The body of a tethered crawler for 100 mm sewers (200 a year) must stay dry, hold 1 bar inside and take 500 N rearward. Forward from mid-length (x) and up from the floor (z), it carries axles at x ±88, z 33 in 684 bearings beside the centre line, seven 24x4 mm gears a side evenly between them on 4 mm pins, two 22x61 mm gearmotors back to back at z 33, 219x42x3.42 mm side plates, a 158x25.4 mm board at z 55 and a cover at z 66.5. The front takes a 30 mm square window over a 12 mm camera and 23 mm lamp board at z 50, and an M8 fill valve at z 24; the rear takes a 22 mm hexagon-flanged connector at z 52.5, guard screws on a 21 mm square, and a tow bar's two M4 screws at z 20, 16 mm apart.

Bearing seats, seal faces and pockets lie on every side but the underside, so I mill the body from 6061-T6 bar and anodise it. A casting would need the same milling, and 200 a year won't carry its tool.

A 22.8 mm channel takes the motors. Its 6.5 mm corner radii allow a stout cutter for the 45.5 mm depth. Walls of 2.6 mm separate it from the gear pockets and hold the idler pins. At each end a 9 mm web stays in the middle and takes the left and right axle bearings back to back.

The board rests on ledges at z 55 that stop short at the front, so it goes in one way only. The connector's hexagon pocket is 22.1 mm across flats and stops it turning. The cover's groove is 1.15 mm deep for a 1.5 mm cord, a squeeze of 23%. The outside screw holes are blind; only the valve's thread opens inward, and an O-ring seals it. The M4 threads for the tow bar are 7.8 mm deep.

CAD program (CadQuery, mm):

```python
"""Housing."""

import math
import cadquery as cq

PITCH = {2: 0.4, 2.5: 0.45, 3: 0.5, 4: 0.7, 8: 1}
CLEARANCE = {2.5: 2.9, 3: 3.4, 4: 4.5}
COUNTERSINK = {2.5: 5.7, 3: 6.9}  # for ISO 10642 heads
RUN_OUT = 2  # pitches of drilled hole under a blind thread
TINY, SMALL, MEDIUM, LARGE = 2, 2.5, 3, 4  # M2 to M4; every screw goes in with threadlocking sealant, which keeps water out of its thread
SMALL_THREAD_DEPTH = 5.3
LEAD_IN = 0.3
LENGTH, WIDTH = 221, 44
UNDERSIDE_Z, SEAM_Z = 13.5, 66.5
CORNER_CHAMFER, SEAM_CHAMFER = 1, 0.3
END_X = LENGTH / 2
WHEELBASE, AXLE_Z = 176, 33
AXLE_X = WHEELBASE / 2
COVER_SCREW_PITCH, COVER_SCREW_Y = 54, 18.5
CORNER_SCREW_X, CORNER_SCREW_Y = 107, 17
COVER_SCREWS = [(k * COVER_SCREW_PITCH, s * COVER_SCREW_Y) for s in (-1, 1) for k in (-1, 0, 1)]
COVER_SCREWS += [(k * CORNER_SCREW_X, s * CORNER_SCREW_Y) for s in (-1, 1) for k in (-1, 1)]
ROOM_L, ROOM_W, ROOM_R = 194, 26, 6.5  # room under the cover
LEDGE_Z = 55  # the control board lies here
WELL_Z = 45.5  # floor under camera and socket
CHANNEL_L, CHANNEL_W, CHANNEL_Z = 165, 22.8, 21  # motor channel
BOARD_ROOM_L = (ROOM_L + CHANNEL_L) / 2  # the ledges stop short at the front, so the board goes in one way only
BOARD_ROOM_X = (BOARD_ROOM_L - ROOM_L) / 2
GROOVE_W = 2
GROOVE_DEPTH = 1.15
GROOVE_LAND = 1.2
PLATE_H = 42
PLATE_T = 3.42
PLATE_Z = UNDERSIDE_Z + PLATE_H / 2
PLATE_RISE = PLATE_Z - AXLE_Z  # the plate's middle above the axles
PLATE_SCREW_PITCH, PLATE_SCREW_ROWS = 45, 35
PLATE_SCREWS = [(k * PLATE_SCREW_PITCH, PLATE_RISE + s * PLATE_SCREW_ROWS / 2) for s in (-1, 1) for k in range(-2, 3)]
PLATE_THREAD_DEPTH = 4
REBATE_GAP = 0.15  # the steel plate is bedded on the anodised rebate in barrier paste
PLATE_Y = WIDTH / 2 - PLATE_T
THIN_GROOVE_W = 1.3
THIN_GROOVE_DEPTH = 0.75
SIDE_GROOVE_LAND = 0.5  # between that groove and the gear pocket
MODULE = 1
GEAR_TEETH = 22
GEAR_SPACING = MODULE * GEAR_TEETH
IDLER_XS = [AXLE_X - k * GEAR_SPACING for k in range(1, WHEELBASE // GEAR_SPACING)]
POCKET_Y, POCKET_H = 14, 24.8
SIDE_GROOVE_H = POCKET_H + 2 * SIDE_GROOVE_LAND + THIN_GROOVE_W  # across the groove's middle line
BEARING = (4, 9, 4)  # 684: bore, outside, width; in the web, the motor brackets and the idlers
BEARING_SEAT = BEARING[1] + 0.02  # the thin outer rings are bonded in retaining compound, which leaves the balls their play; the journals are a push fit
PIN_D = BEARING[0]
PIN_HOLE_CHAMFER = 0.15
MITRE_MOUNT = 13.5
BAY_D, WEB_Y = 22, 4.5  # bay of the mitre gear, and the web between left and right
INNER_BEARING_Y = WEB_Y - BEARING[2]
WEB_HOLE_D = 7.5
BRACKET_T = 7
SHIM_T = 0.3
MOTOR_X = AXLE_X - MITRE_MOUNT - SHIM_T - BRACKET_T
BRACKET_X = MOTOR_X + BRACKET_T / 2
BRACKET_SCREW_Z = 7.5
SOCKET_Z = 52.5
GUARD_SCREW_PITCH = 21
SOCKET_HEX = 22
SOCKET_FLANGE_T = 3
SOCKET_HEX_PLAY = 0.1  # a hexagon pocket in the housing takes the plug's torque, and the guard holds the flange on its floor
SOCKET_BORE, SOCKET_GLAND_D, SOCKET_GLAND_FLOOR = 16.3, 20.2, SOCKET_FLANGE_T + GROOVE_DEPTH  # an O-ring lies behind the flange
TOW_Z = 33.5
TOW_SCREW_DROP, TOW_SCREW_Y, TOW_THREAD_DEPTH = 13.5, 8, 7.8
CAMERA_Z = 50
BEZEL, BEZEL_T, BEZEL_R, BEZEL_PLAY, BEZEL_SCREW_PITCH, BEZEL_THREAD_DEPTH = 30, 3, 4, 0.1, 23, 5.8
BEZEL_X, BEZEL_RING_D = END_X - BEZEL_T, 25
HOOD_SET = 2.2
PAD_SET = 0.4
BOARD_T = 1.6
LAMP_X = BEZEL_X - HOOD_SET - BOARD_T
LAMP_SEAT_X = LAMP_X - PAD_SET
LAMP_ROOM_D = 23.4
LAMP_WAY_W = 5
LAMP_WAY_H = 11.2
LAMP_SCREW_R = 9.1
LAMP_SCREW_ANGLES = (120, 300)
LAMP_THREAD_DEPTH = 4
CAMERA_W = 12
CAMERA_L = 11
CAMERA_PLAY = 0.1
CAMERA_X, POCKET_R = LAMP_SEAT_X - 0.3, 2.1
VALVE_Z = 24
VALVE_THREAD = 8
VALVE_THREAD_DEPTH = 7.5
VALVE_RECESS_D, VALVE_RECESS_DEPTH, AIR_WAY_D = 16, 9, 4  # the recess takes a socket spanner or a screw-on chuck
VALVE_GLAND_D, VALVE_GLAND_DEPTH = 10.6, 0.8
TOP = cq.Plane.XY()
SIDE_PLANES = (cq.Plane.XZ(), cq.Plane((0, 0, 0), (-1, 0, 0), (0, 1, 0)))
FRONT, REAR = cq.Plane.YZ(), cq.Plane((0, 0, 0), (0, -1, 0), (-1, 0, 0))


def tap_drill(size):
    return size - PITCH[size]


def drill_depth(size, thread_depth):
    return thread_depth + RUN_OUT * PITCH[size]


def at(plane, offset):
    return cq.Workplane(plane).workplane(offset=offset)


def tapped_holes(body, points, size, depth):
    """Blind threads and their drilled run-out, at points on the current workplane."""
    body = body.pushPoints(points).hole(size, depth)
    return body.pushPoints(points).hole(tap_drill(size), drill_depth(size, depth))


def rounded_rect(workplane, length, width, radius):
    return workplane.rect(length - 2 * radius, width - 2 * radius).offset2D(radius)


def square(pitch):
    return [(a * pitch / 2, b * pitch / 2) for a in (-1, 1) for b in (-1, 1)]


def polar(radius, degrees):
    return radius * math.cos(math.radians(degrees)), radius * math.sin(math.radians(degrees))


LAMP_SCREWS = [polar(LAMP_SCREW_R, angle) for angle in LAMP_SCREW_ANGLES]

housing = (
    at(TOP, UNDERSIDE_Z)
    .box(LENGTH, WIDTH, SEAM_Z - UNDERSIDE_Z, centered=(True, True, False))
    .edges("|Z")
    .chamfer(CORNER_CHAMFER)
    .faces("<Z or >Z")
    .edges()
    .chamfer(SEAM_CHAMFER)
)

# from above: board room, end wells, motor channel, seal groove, cover screws
for x, length, width, floor in ((BOARD_ROOM_X, BOARD_ROOM_L, ROOM_W, LEDGE_Z), (0, ROOM_L, CHANNEL_W, WELL_Z), (0, CHANNEL_L, CHANNEL_W, CHANNEL_Z)):
    room = rounded_rect(at(TOP, floor).moveTo(x, 0), length, width, ROOM_R).extrude(SEAM_Z - floor)
    housing = housing.cut(room)
groove, land = [
    rounded_rect(at(TOP, SEAM_Z), ROOM_L + 2 * grow, ROOM_W + 2 * grow, ROOM_R + grow).extrude(-GROOVE_DEPTH)
    for grow in (GROOVE_LAND + GROOVE_W, GROOVE_LAND)
]
housing = housing.cut(groove.cut(land))
housing = tapped_holes(housing.copyWorkplane(at(TOP, SEAM_Z)), COVER_SCREWS, SMALL, SMALL_THREAD_DEPTH)

# from each side: rebate, gear pocket, seal groove, bays, bearing seats, pin and screw holes
for side in SIDE_PLANES:
    axles = [(-AXLE_X, AXLE_Z), (AXLE_X, AXLE_Z)]
    outer_h, inner_h = SIDE_GROOVE_H + THIN_GROOVE_W, SIDE_GROOVE_H - THIN_GROOVE_W
    housing = (
        housing.copyWorkplane(at(side, PLATE_Y))
        .moveTo(0, PLATE_Z)
        .rect(LENGTH, PLATE_H + 2 * REBATE_GAP)
        .cutBlind(WIDTH / 2)
        .moveTo(0, AXLE_Z)
        .slot2D(WHEELBASE + POCKET_H, POCKET_H)
        .cutBlind(POCKET_Y - PLATE_Y)
        .moveTo(0, AXLE_Z)
        .slot2D(WHEELBASE + outer_h, outer_h)
        .moveTo(0, AXLE_Z)
        .slot2D(WHEELBASE + inner_h, inner_h)
        .cutBlind(-THIN_GROOVE_DEPTH)
    )
    housing = tapped_holes(housing, [(x, AXLE_Z + z) for x, z in PLATE_SCREWS], SMALL, PLATE_THREAD_DEPTH)
    housing = (
        housing.copyWorkplane(at(side, POCKET_Y))
        .pushPoints(axles)
        .hole(BAY_D, POCKET_Y - WEB_Y)
        .pushPoints([(x, AXLE_Z) for x in IDLER_XS])
        .cskHole(PIN_D, PIN_D + 2 * PIN_HOLE_CHAMFER, 90, POCKET_Y - CHANNEL_W / 2)
        .pushPoints([(BRACKET_X, AXLE_Z - BRACKET_SCREW_Z), (BRACKET_X, AXLE_Z + BRACKET_SCREW_Z)])
        .cskHole(CLEARANCE[MEDIUM], COUNTERSINK[MEDIUM], 90, POCKET_Y - CHANNEL_W / 2)
    )
    housing = (
        housing.copyWorkplane(at(side, WEB_Y))
        .pushPoints(axles)
        .cskHole(BEARING_SEAT, BEARING[1] + 2 * LEAD_IN, 90, WEB_Y - INNER_BEARING_Y)
        .pushPoints(axles)
        .hole(WEB_HOLE_D, WEB_Y)
    )

# from the front: bezel recess and its seal groove, lamp room, camera pocket, way for the lamp's plug, fill valve
bezel_w = BEZEL + 2 * BEZEL_PLAY
housing = housing.cut(rounded_rect(at(FRONT, END_X).moveTo(0, CAMERA_Z), bezel_w, bezel_w, BEZEL_R + BEZEL_PLAY).extrude(-BEZEL_T))
housing = (
    housing.copyWorkplane(at(FRONT, BEZEL_X))
    .moveTo(0, CAMERA_Z)
    .circle(BEZEL_RING_D / 2 + THIN_GROOVE_W)
    .moveTo(0, CAMERA_Z)
    .circle(BEZEL_RING_D / 2)
    .cutBlind(-THIN_GROOVE_DEPTH)
    .moveTo(0, CAMERA_Z)
    .hole(LAMP_ROOM_D, BEZEL_X - LAMP_SEAT_X)
)
housing = tapped_holes(housing, [(y, CAMERA_Z + z) for y, z in square(BEZEL_SCREW_PITCH)], SMALL, BEZEL_THREAD_DEPTH)
housing = tapped_holes(
    housing.copyWorkplane(at(FRONT, LAMP_SEAT_X)), [(y, CAMERA_Z + z) for y, z in LAMP_SCREWS], TINY, LAMP_THREAD_DEPTH
)
for grow, depth, taper in ((0, LAMP_SEAT_X - CAMERA_X + CAMERA_L, 0), (LEAD_IN, LEAD_IN, 45)):
    camera_w = CAMERA_W + CAMERA_PLAY + 2 * grow
    pocket = rounded_rect(at(FRONT, LAMP_SEAT_X).moveTo(0, CAMERA_Z), camera_w, camera_w, POCKET_R + grow)
    housing = housing.cut(pocket.extrude(-depth, taper=taper))
lamp_way = rounded_rect(at(FRONT, LAMP_SEAT_X).moveTo(0, CAMERA_Z + LAMP_WAY_H / 2), LAMP_WAY_W, LAMP_WAY_H, POCKET_R)
housing = housing.cut(lamp_way.extrude(ROOM_L / 2 - LAMP_SEAT_X))
housing = (
    housing.copyWorkplane(at(FRONT, END_X))
    .moveTo(0, VALVE_Z)
    .cskHole(VALVE_RECESS_D, VALVE_RECESS_D + 2 * LEAD_IN, 90, VALVE_RECESS_DEPTH)
    .moveTo(0, VALVE_Z)
    .hole(VALVE_GLAND_D, VALVE_RECESS_DEPTH + VALVE_GLAND_DEPTH)
    .moveTo(0, VALVE_Z)
    .hole(AIR_WAY_D, END_X - CHANNEL_L / 2 + 1)
)
housing = tapped_holes(
    housing.copyWorkplane(at(FRONT, END_X - VALVE_RECESS_DEPTH)), [(0, VALVE_Z)], VALVE_THREAD, VALVE_THREAD_DEPTH
)

# from the rear: the socket's hexagon pocket, gland and bore; guard and tow bar screws
hex_core_d = (SOCKET_HEX + SOCKET_HEX_PLAY - 2 * POCKET_R) / math.cos(math.radians(30))  # over the centres of the corner radii
for grow, depth, taper in ((0, SOCKET_FLANGE_T, 0), (LEAD_IN, LEAD_IN, 45)):
    pocket = at(REAR, END_X).moveTo(0, SOCKET_Z).polygon(6, hex_core_d).offset2D(POCKET_R + grow)
    housing = housing.cut(pocket.extrude(-depth, taper=taper))
housing = (
    housing.copyWorkplane(at(REAR, END_X))
    .moveTo(0, SOCKET_Z)
    .hole(SOCKET_GLAND_D, SOCKET_GLAND_FLOOR)
    .moveTo(0, SOCKET_Z)
    .hole(SOCKET_BORE, END_X - ROOM_L / 2 + 2)
)
housing = tapped_holes(housing, [(y, SOCKET_Z + z) for y, z in square(GUARD_SCREW_PITCH)], SMALL, SMALL_THREAD_DEPTH)
housing = tapped_holes(housing, [(s * TOW_SCREW_Y, TOW_Z - TOW_SCREW_DROP) for s in (-1, 1)], LARGE, TOW_THREAD_DEPTH)

result = housing
```
